A floating electrical plug moves 1.5 mm each way whenever it mates. Its nine wires are soldered to contacts inside, and must not bend at the solder. This part closes the plug's rear and holds the wires still there.

Datum: centre of the rear opening, depth counted inward.

- Opening: 50.8 x 22.8 mm with corners of about 2.4 mm, narrowing by 0.75° a side.
- Free depth: 7 mm, up to the solder cups.
- Three wires of 4.6 mm outside diameter at x = -15, 0 and 15, y = -4.5.
- Six wires of 1.6 mm at x = ±3.5, ±10.5 and ±17.5, y = 6.5.
- The wires are soldered first; the part may wait further down on them and is then pushed in by hand.
- It must stay in place without other parts, from -10 to 70 °C.
- Quantity: 40,000 a year.

Rubber can both hold itself in the opening and grip the wires, so one piece does the job. I choose EPDM, which stays elastic over this temperature range.

The body is 4 mm thick and 1 mm larger than the opening in length and width, with the same 0.75° taper. Pushed in, it is squeezed by 0.5 mm a side. The holes are moulded at the wires' own diameters, 4.6 and 1.6 mm, and this squeeze closes them on the insulation.

Round each hole a conical lip rises 2 mm further, which leaves 1 mm to the solder cups. It stands free of the opening's walls, so the squeeze hardly reaches it: the body grips each wire over 4 mm, and the lip only guides it over 2 mm more. The leading edge is rounded by 1 mm so that it starts easily.

The holes need no slits, since the part waits on the wires during soldering. It is pressed in a shut mould, parted at its flat outer face.

The part in build123d (millimetres):

```python
"""Plug grommet. Pushed into the plug's rear, it grips each wire, so that the plug's float doesn't bend them at their solder cups."""

from math import radians, tan
from build123d import *

BOSS_DRAFT = 2
PRESS = 0.04
BLEND_R = 0.5  # at the roots of the lips; the leading edge has twice this
PORT_SEAT = 12
PLUG_L = 54
PLUG_W = 26
PLUG_FACE = 21
PLUG_WALL = 2
NOSE_DRAFT = 0.75
POWER_AT, EARTH_AT = [(-15, -4.5), (15, -4.5)], [(0, -4.5)]  # DC-, DC+; PE
SIGNAL_PITCH = 7
SIGNAL_AT = [((k - 2.5) * SIGNAL_PITCH, 6.5) for k in range(6)]  # 24 V, 0 V, CAN H, CAN L, interlock, address
POWER = dict(pin=4, grip=0.1, finger=5.2, seat=6, collar=7.5, barrel=5.5, wire=3.6, cup=5.5, tube=9, press=PRESS, sleeve=4.6)
SIGNAL = dict(pin=1.5, grip=0.1, finger=2.3, seat=3, collar=4, barrel=2.2, wire=1.3, cup=3.8, tube=4.8, press=0.025, sleeve=1.6)
CONTACTS = (POWER_AT + EARTH_AT, POWER), (SIGNAL_AT, SIGNAL)
GROMMET_T = 4
GROMMET_LIP = 2
GROMMET_PRESS = 1
HANG = (Align.CENTER, Align.CENTER, Align.MAX)


def spots(points, z=0):
    return [Pos(x, y, z) for x, y in points]


def bosses(places, d, height, angle=BOSS_DRAFT, end_r=0, ease=fillet):
    """Drafted bosses whose tops are the seats; with a negative angle, cored holes. end_r rounds or bevels the narrow end."""
    with BuildPart() as tool:
        Cone(d / 2 + height * tan(radians(angle)), d / 2, height, align=HANG)
        if end_r:
            ease(tool.faces().filter_by(Plane.XY).sort_by(SortBy.AREA)[0].edges(), end_r)
    return Part() + [place * tool.part for place in places]


def drafted(place, shape, height, angle=BOSS_DRAFT, end_r=0, ease=fillet):
    """A drafted pad of that shape whose top is the seat; with a negative angle, a pocket. end_r rounds or bevels the narrow end."""
    with BuildPart() as tool:
        with BuildSketch():
            add(shape)
        extrude(amount=-height)
        draft(tool.faces().filter_by(Plane.XY, reverse=True), Plane.XY, angle)
        if end_r:
            ease(tool.faces().filter_by(Plane.XY).sort_by(SortBy.AREA)[0].edges(), end_r)
    return place * tool.part


def pad(place, length, width, r, height, angle=BOSS_DRAFT, end_r=0, ease=fillet):
    """The same, oblong."""
    with BuildSketch() as shape:
        RectangleRounded(length, width, r)
    return drafted(place, shape.sketch, height, angle, end_r, ease)


def blend(part, features, r, mode=Mode.ADD, ease=fillet):
    """Adds features to the part that is being built, and rounds or bevels their roots."""
    add(features, mode=mode)
    ease(part.edges(Select.NEW), r)


out = (PLUG_FACE - PLUG_WALL + PORT_SEAT - GROMMET_T) * tan(radians(NOSE_DRAFT)) + GROMMET_PRESS / 2 - PLUG_WALL
with BuildPart() as part:
    add(pad(Pos(0, 0, GROMMET_T), PLUG_L + 2 * out, PLUG_W + 2 * out, 4 + out, GROMMET_T, NOSE_DRAFT, 2 * BLEND_R))
    for points, size in CONTACTS:
        blend(part, bosses(spots(points, GROMMET_T + GROMMET_LIP), size["sleeve"] + 2, GROMMET_LIP + 1, 15), BLEND_R)
        with Locations(*points):
            Hole(size["sleeve"] / 2)

result = part.part
```
